Two proximity switches report the ends of a platform's 60 mm stroke by seeing the lower edge of a steel flag. This part holds them. Its foot stands on a milled bed with two M5 threads 20 apart. The flag's face is upright, parallel to the line of those threads and 32.5 from it, and its edge travels from 106 to 166 above the bed. Each switch is 28 x 16 x 10 with two M3 holes 20 apart, has a range of 5, and trips when the edge is 3 above its middle. They should trip 1 before each end, and each needs a few millimetres of adjustment. 300 vehicles a year carry one each.

An angle of 3 mm DC01 does it: laser-cut, bent once and zinc plated. The upright's face is 20 from the screw line. A 10 mm switch on it leaves a gap of 2.5 to the flag, half the switch's range.

To trip 1 before each end, the switches' middles belong at 104 and 162 above the bed. There I cut pairs of upright slots, 20 apart and 3.4 wide, long enough to move each switch 5 up or down. That takes up the spread of switches and flag.

The upright is 174 tall and 38 wide. A lead tugging at its top with 10 N bends it by about 1 mm, which the gap can stand. In 2 mm sheet it would be over 3 mm, and the flag could hit the switch.

The model, in FreeCAD:

```python
"""Switch bracket."""

import math

import FreeCAD as App
import Part
from FreeCAD import Vector

SIDES = (1, -1)  # left, right
CLEAR = {3: 3.4, 4: 4.5, 5: 5.5, 6: 6.6, 8: 9}  # clearance holes
FLOOR_GAP = 25
BASE_T = 8
BASE_Z = FLOOR_GAP + BASE_T
BED_CUT = 1
BED_Z = BASE_Z - BED_CUT
STROKE = 60
PLATFORM_Z = 218
SWITCH_PITCH = 20
SWITCH_AT = (-101, -195)
FLAG_L = 80
BRACKET_T = 3
SWITCH_TRIP = 3
SWITCH_SLOT = 10
SWITCH_Z = [PLATFORM_Z - FLAG_L + lift - SWITCH_TRIP for lift in (1, STROKE - 1)]
SWITCH_BOLTS = [(SWITCH_AT[0] - 17, SWITCH_AT[1] + s * 10) for s in SIDES]


def holes(d, points, z, depth):
    """Holes down from height z."""
    return [Part.makeCylinder(d / 2, depth, Vector(x, y, z - depth)) for x, y in points]


def bent_strip(path, t):
    """The section of a strip bent along its middle line, with an inside radius of one thickness."""
    (start, _), (x, z), (_, top) = path
    right, left = x + t / 2, x - t / 2
    bottom, upper = z - t / 2, z + t / 2
    cx, cz = left - t, upper + t  # centre of the bend
    k = math.sqrt(0.5)
    outer = Part.Arc(Vector(cx, 0, bottom), Vector(cx + 2 * t * k, 0, cz - 2 * t * k), Vector(right, 0, cz))
    inner = Part.Arc(Vector(left, 0, cz), Vector(cx + t * k, 0, cz - t * k), Vector(cx, 0, upper))
    edges = [
        Part.LineSegment(Vector(start, 0, bottom), Vector(cx, 0, bottom)),
        outer,
        Part.LineSegment(Vector(right, 0, cz), Vector(right, 0, top)),
        Part.LineSegment(Vector(right, 0, top), Vector(left, 0, top)),
        Part.LineSegment(Vector(left, 0, top), Vector(left, 0, cz)),
        inner,
        Part.LineSegment(Vector(cx, 0, upper), Vector(start, 0, upper)),
        Part.LineSegment(Vector(start, 0, upper), Vector(start, 0, bottom)),
    ]
    return Part.Face(Part.Wire([e.toShape() for e in edges]))


def slot_of(at, size):
    y, z = at
    length, width = size
    r = width / 2
    h = length / 2 - r
    edges = [
        Part.LineSegment(Vector(0, y + r, z - h), Vector(0, y + r, z + h)),
        Part.Arc(Vector(0, y + r, z + h), Vector(0, y, z + h + r), Vector(0, y - r, z + h)),
        Part.LineSegment(Vector(0, y - r, z + h), Vector(0, y - r, z - h)),
        Part.Arc(Vector(0, y - r, z - h), Vector(0, y, z - h - r), Vector(0, y + r, z - h)),
    ]
    return Part.Face(Part.Wire([e.toShape() for e in edges]))


SWITCH_SLOTS = [(s * SWITCH_PITCH / 2, z - BED_Z) for z in SWITCH_Z for s in SIDES]
SWITCH_PATH = [(-28, BRACKET_T / 2), (BRACKET_T / 2, BRACKET_T / 2), (BRACKET_T / 2, SWITCH_Z[1] + 12 - BED_Z)]
SWITCH_WIDTH = 38
SWITCH_HOLES = [(x - SWITCH_AT[0], y - SWITCH_AT[1]) for x, y in SWITCH_BOLTS]

section = bent_strip(SWITCH_PATH, BRACKET_T)
section.translate(Vector(0, -SWITCH_WIDTH / 2, 0))
bracket = section.extrude(Vector(0, SWITCH_WIDTH, 0))

cuts = holes(CLEAR[5], SWITCH_HOLES, BRACKET_T + 1, BRACKET_T + 2)
for spot in SWITCH_SLOTS:
    slot = slot_of(spot, (SWITCH_SLOT + CLEAR[3], CLEAR[3]))
    slot.translate(Vector(-1, 0, 0))
    cuts.append(slot.extrude(Vector(BRACKET_T + 2, 0, 0)))

result = bracket.cut(cuts)
Part.show(result)
```
